- Decorative mock engine that closes an opening in the nose of a toy car's body from below. It is seen from above and carries no load but a child's finger.
- Datum, mm: floor midway between axles; x forward, y left, z up.
- The opening's lower edge lies in a plane through z 62 at x 80, falling 0.56 per mm forward. The opening is a U from x 66 to 124, 44 wide overall at x 82, with a rounded front; a tongue of the body fills its middle as far as x 106.
- Bars of the body lie on that plane. The foremost pair, 6.6 wide, runs from (101, ±3) to (96, ±23).
- Two body bosses, 4.8 across at their tips, end at z 61.2, at (73, ±6.5). They take 2.3 mm screws from below.
- The chassis has a flat deck under the front of the opening, with its top at z 32.5.
- No gap may show round the edge.
- Indoor and dry outdoor use; 100,000 a year.

The job is to look like machinery and hide the inside of the car, so a thin black ABS moulding is enough.

- A tray 1.6 mm thick lies against the sloping plane. It reaches about 1 mm or more past the opening all round, which hides its edge and the gate at its front.
- The bosses end below the slope: at x 73 the plane is at z 65.9 and the bosses at 61.2. A flat-bottomed pocket drops to meet them, with a 1.4 mm floor for the screws to clamp.
- The relief sits ahead of the body's own bars, where it can be seen: a central keel, a pair of half-round cross bars and three pairs of fins. All of it narrows upward, so the mould opens straight.
- The keel stands 3.5 mm high at its rear and 7 mm at its front, and is cored from below to keep its wall from growing thick and sinking.
- The cross bars are cored too. Solid, 3 mm on the 1.6 mm tray would make 4.6 mm, which sinks and slows the moulding. Each has a groove from below, 2 mm wide, that ends 1.6 mm under its crest and leaves at least 0.9 mm at its corners. The groove is upright, not square to the slope, so the mould still opens straight.
- Two ribs under the tray's front at (120, ±8.3), 1 mm thick and 5 mm long, reach down to z 32.6, for both screws sit at x 73. Without the ribs, a finger's push of 3 N at x 115, 42 mm down the slope from the pocket, bends the flat plate (46 x 1.6 mm, I 16 mm⁴, E 2300 MPa) by 3 x 42³ / (3 x 2300 x 16) = 2 mm, and a gap shows. With them the front gives about 0.1 mm, and then the chassis deck carries the push.

The model, in CadQuery:

```python
"""The nose's mock engine, under the bay: a sloping tray with a keel, cross bars, fins and two ribs."""

import math
import cadquery as cq

DRAFT = 1
SMALL_CLEAR = 2.6
BAY_AT, BAY_SLOPE = (80, 62), -0.56  # sloping floor of the engine bay in the nose
RIM_Z = 32.5  # top of the chassis deck
INSERT_T, INSERT_PAD, INSERT_SCREW, INSERT_SEAT = 1.6, 1.4, (73, 6.5), 61.2


def both(half):
    """An outline that is symmetric about y = 0, from its left half."""
    return [*half, *[(x, -y) for x, y in reversed(half) if y]]


def pair(shape):
    """A feature on the left and its mirror image on the right."""
    return shape.mirror("XZ", union=True)


def bay_z(x):
    return BAY_AT[1] + BAY_SLOPE * (x - BAY_AT[0])


def slab(top, low):
    """A layer along the floor of the engine bay, between two heights above it."""
    return (
        cq.Workplane("XZ")
        .polyline([(55, bay_z(55) + top), (130, bay_z(130) + top), (130, bay_z(130) + low), (55, bay_z(55) + low)])
        .close()
        .extrude(30, both=True)
    )


def pipe(a, b, d, rise):
    """A half-round bar that lies on the floor of the engine bay, from a to b."""
    a, b = (cq.Vector(x, y, bay_z(x)) for x, y in (a, b))
    up = cq.Vector(-BAY_SLOPE, 0, 1)
    top = d / 2 + rise
    return (
        cq.Workplane(cq.Plane(origin=a, xDir=up.cross(b - a), normal=b - a))
        .bezier([(-d / 2, 0), (-d / 2, top), (d / 2 - 0.62 * top, top), (d / 2, 0)])
        .close()
        .extrude((b - a).Length)
    )


def facets(*stations):
    """A faceted ridge on the floor of the engine bay: x, y, half width of its foot and of its top, height."""
    wires = []
    for k, (x, y, foot, top, z) in enumerate(stations):
        z0, x1 = bay_z(x) - 0.6, x + (0.3 if k == 0 else -0.3)
        points = [(x, y - foot, z0), (x, y + foot, z0), (x1, y + top, z), (x1, y - top, z)]
        wires.append(cq.Wire.makePolygon([cq.Vector(*p) for p in points], close=True))
    return cq.Workplane(obj=cq.Solid.makeLoft(wires, True))


def pocket(x0, x1, half, r, z0, z1):
    """A rounded block across the middle, drawn down from z0 to z1 and narrowing on its way."""
    profile = cq.Sketch().rect(2 * half, x1 - x0).vertices().fillet(r)
    return (
        cq.Workplane("YX", origin=((x0 + x1) / 2, 0, z0))
        .placeSketch(profile)
        .extrude(z0 - z1, taper=DRAFT)
    )


deep = INSERT_T * math.hypot(1, BAY_SLOPE)
x, y = INSERT_SCREW

plan = (
    cq.Workplane("XY", origin=(0, 0, 33))
    .polyline(both([(124.7, 2.5), (123, 11), (116.9, 20.9), (100, 23.3), (64, 24.2)]))
    .close()
    .extrude(80 - 33, taper=DRAFT)
)
tray = slab(0, -deep).intersect(plan)

# keel, hollow from below
tray = tray.union(facets((106.6, 0, 3.6, 2.6, 50.4), (114, 0, 3.2, 1.9, 48.4), (123.2, 0, 1.6, 0.5, 44.8)))
tray = tray.cut(facets((108.8, 0, 1.8, 1, 49.8), (119, 0, 1, 0.4, 46.2)).translate((0, 0, -1.6)))

# cross bars and fins
tray = tray.union(pair(pipe((105.5, 19.5), (109.6, 2), 5.6, 1.2)))
tray = tray.union(pair(facets((106.4, 17.4, 2.2, 0.5, 51.4), (115.6, 16.2, 2.2, 0.5, 45.2))))
tray = tray.union(pair(facets((108, 11.6, 1.5, 0.4, 48.2), (119.5, 11, 1.5, 0.4, 44))))
tray = tray.union(pair(facets((109, 6.6, 1.3, 0.4, 47.6), (121.6, 5.6, 1.3, 0.4, 43.4))))

groove = (  # upright, to core a cross bar
    cq.Workplane("XY", origin=(0, 0, 42))
    .polyline([(108.3, 3.6), (110.4, 3.6), (107.1, 17.8), (105, 17.8)])
    .close()
    .extrude(52 - 42, taper=DRAFT)
)
tray = tray.cut(pair(groove.intersect(slab(1.6, -5))))

rib = (  # stands on the chassis deck when a finger pushes
    cq.Workplane("YX", origin=(120, 8.3, 40.5))
    .rect(1, 5)
    .extrude(40.5 - (RIM_Z + 0.1), taper=0.6)
)
tray = tray.union(pair(rib.intersect(slab(-0.8, -15))))

# screw seat
pad = pocket(x - 4.6, x + 5, y + 4.6, 4, 72, INSERT_SEAT - INSERT_PAD)
tray = tray.union(pad.intersect(slab(-0.8, -15)))
tray = tray.cut(pocket(x - 3.1, x + 3.1, y + 3.1, 2.9, 72, INSERT_SEAT))
screws = (
    cq.Workplane("XY", origin=(0, 0, INSERT_SEAT - 3))
    .pushPoints([(x, y), (x, -y)])
    .circle(SMALL_CLEAR / 2)
    .extrude(4)
)
tray = tray.cut(screws)

result = tray
```
